At the end of a monitor arm, this part joins the upright swivel pivot to the level tilt pivot ahead of it. On the swivel axis an M8 bolt, 45 mm long with a 1.6 mm washer, comes from above and clamps a 34 mm sleeve; round it a link 20 mm wide sweeps a 14.5 mm radius and must swing at least 90 degrees each way. A yoke straddles the tilt axis: its cheeks are 32 mm apart inside, with a 1 mm friction disc, 22 mm across, against each, and an M8 bolt squeezes them with 2.5 kN. The yoke's web lies 22 mm ahead of the tilt axis. Its cheeks' rear edges run from a 12 mm radius round that axis to corners 18 mm ahead and 17 mm above and below, and should stop at 45 degrees of tilt. The screen brings 5.3 N m at the tilt axis and 8 N m at the swivel. 50,000 a year.

Two pivots at right angles suggest a box folded from a cross of 3 mm S355: top and bottom flanges for the swivel, side cheeks for the tilt. One press tool forms it, with no welding, and the tilt holes are drilled through both cheeks afterwards.

The flanges are 34 mm apart. The lower one is tapped M8 through a drawn collar 1.5 mm deep, which gives 3.6 turns of thread. The cheeks measure 30 mm outside, which leaves 1 mm a side for the discs, and they are open at the back so that a spacer tube can take the bolt's squeeze. They start 17 mm from the swivel axis, clear of the link's sweep, and allow 112 degrees of swing.

The tilt axis is 31 mm ahead of the swivel. The flanges widen to 40 mm and then step in to 18 mm; those shoulders meet the yoke's edges at 45 degrees. The front bend starts 6.5 mm ahead of the tilt axis, so each disc loses a strip of its seat there. The friction has to be measured with that in place.

The part in CadQuery (millimetres):

```python
"""Knuckle. A box folded from a cross: two flanges take the swivel bolt, two cheeks the tilt bolt. The flanges' shoulders stop the yoke."""

from math import acos, atan2, cos, hypot, radians, sin
import cadquery as cq

M8 = 8
PIVOT_HOLE = 8.3
LINK_H = 30
BUSH_T = 1
WAVE_H = 2
CLEVIS_GAP = LINK_H + 2 * BUSH_T + WAVE_H
CLEVIS_W = 22
NECK_H = 1.5
KNUCKLE_T, KNUCKLE_BEND, KNUCKLE_W, KNUCKLE_FRONT, KNUCKLE_ROOT = 3, 2.5, 30, 43, 18
CHEEK_H, CHEEK_BACK, CHEEK_R, TILT_X, TILT_MAX = 26, 17, 3, 31, 45
SPACER_L = KNUCKLE_W - 2 * KNUCKLE_T
YOKE_BEND = 2
YOKE_H = 34
YOKE_NOSE = 12
YOKE_DEPTH = 22
YOKE_TAPER = YOKE_DEPTH - 2 * YOKE_BEND
YOKE_EDGE = atan2(YOKE_H / 2, YOKE_TAPER) + acos(YOKE_NOSE / hypot(YOKE_TAPER, YOKE_H / 2)) + radians(TILT_MAX)  # the way a cheek's edge faces at full tilt
STOP_X, STOP_W, STOP_R = TILT_X + (YOKE_NOSE - CLEVIS_GAP / 2 * sin(YOKE_EDGE)) / cos(YOKE_EDGE), 40, 1.5  # the flanges' shoulders, which that edge meets


def folded_u(plane, gap, depth, t, bend, legs, width):
    """A folded U, open toward -x, with the inside of its web at x = depth."""
    sides = []
    for grow in (t, 0):
        length = legs + depth + grow
        side = (
            cq.Sketch()
            .push([(length / 2 - legs, 0)])
            .rect(length, gap + 2 * grow)
            .reset()
            .vertices(">X")
            .fillet(bend + grow)
        )
        sides.append(cq.Workplane(plane).workplane(offset=-width / 2).placeSketch(side).extrude(width))
    outer, inner = sides
    return outer.cut(inner)


web = KNUCKLE_FRONT - KNUCKLE_T

# A round end about the origin, with tangents to the shoulders
radius = CLEVIS_W / 2
angle = atan2(STOP_W / 2, STOP_X) + acos(radius / hypot(STOP_X, STOP_W / 2))
touch_x, touch_y = radius * cos(angle), radius * sin(angle)
flange = (
    cq.Workplane("XY")
    .workplane(offset=-CLEVIS_GAP)
    .moveTo(touch_x, touch_y)
    .lineTo(STOP_X, STOP_W / 2)
    .lineTo(STOP_X, KNUCKLE_ROOT / 2)
    .lineTo(KNUCKLE_FRONT, KNUCKLE_ROOT / 2)
    .lineTo(KNUCKLE_FRONT, -KNUCKLE_ROOT / 2)
    .lineTo(STOP_X, -KNUCKLE_ROOT / 2)
    .lineTo(STOP_X, -STOP_W / 2)
    .lineTo(touch_x, -touch_y)
    .threePointArc((-radius, 0), (touch_x, touch_y))
    .close()
    .extrude(2 * CLEVIS_GAP)
    .edges("|Z")
    .edges(">>X[-2]")
    .fillet(STOP_R)
)

cheeks = (
    folded_u("XY", SPACER_L, web, KNUCKLE_T, KNUCKLE_BEND, -CHEEK_BACK, CHEEK_H)
    .edges("<X and |Y")
    .fillet(CHEEK_R)
)

neck = (
    cq.Workplane("XY", origin=(0, 0, -CLEVIS_GAP / 2 - KNUCKLE_T - NECK_H))
    .circle((M8 + KNUCKLE_T) / 2)
    .extrude(NECK_H)
)

bolt_hole = cq.Workplane("XY").circle(M8 / 2).extrude(-CLEVIS_GAP)
pivot_hole = cq.Workplane("XY").circle(PIVOT_HOLE / 2).extrude(CLEVIS_GAP)
tilt_hole = (
    cq.Workplane("XZ", origin=(TILT_X, KNUCKLE_W / 2, 0))
    .circle(PIVOT_HOLE / 2)
    .extrude(KNUCKLE_W)
)

knuckle = (
    folded_u("XZ", CLEVIS_GAP, web, KNUCKLE_T, KNUCKLE_BEND, CLEVIS_W, STOP_W)
    .intersect(flange)
    .union(cheeks)
    .union(neck)
    .cut(bolt_hole)
    .cut(pivot_hole)
    .cut(tilt_hole)
)

result = knuckle
```
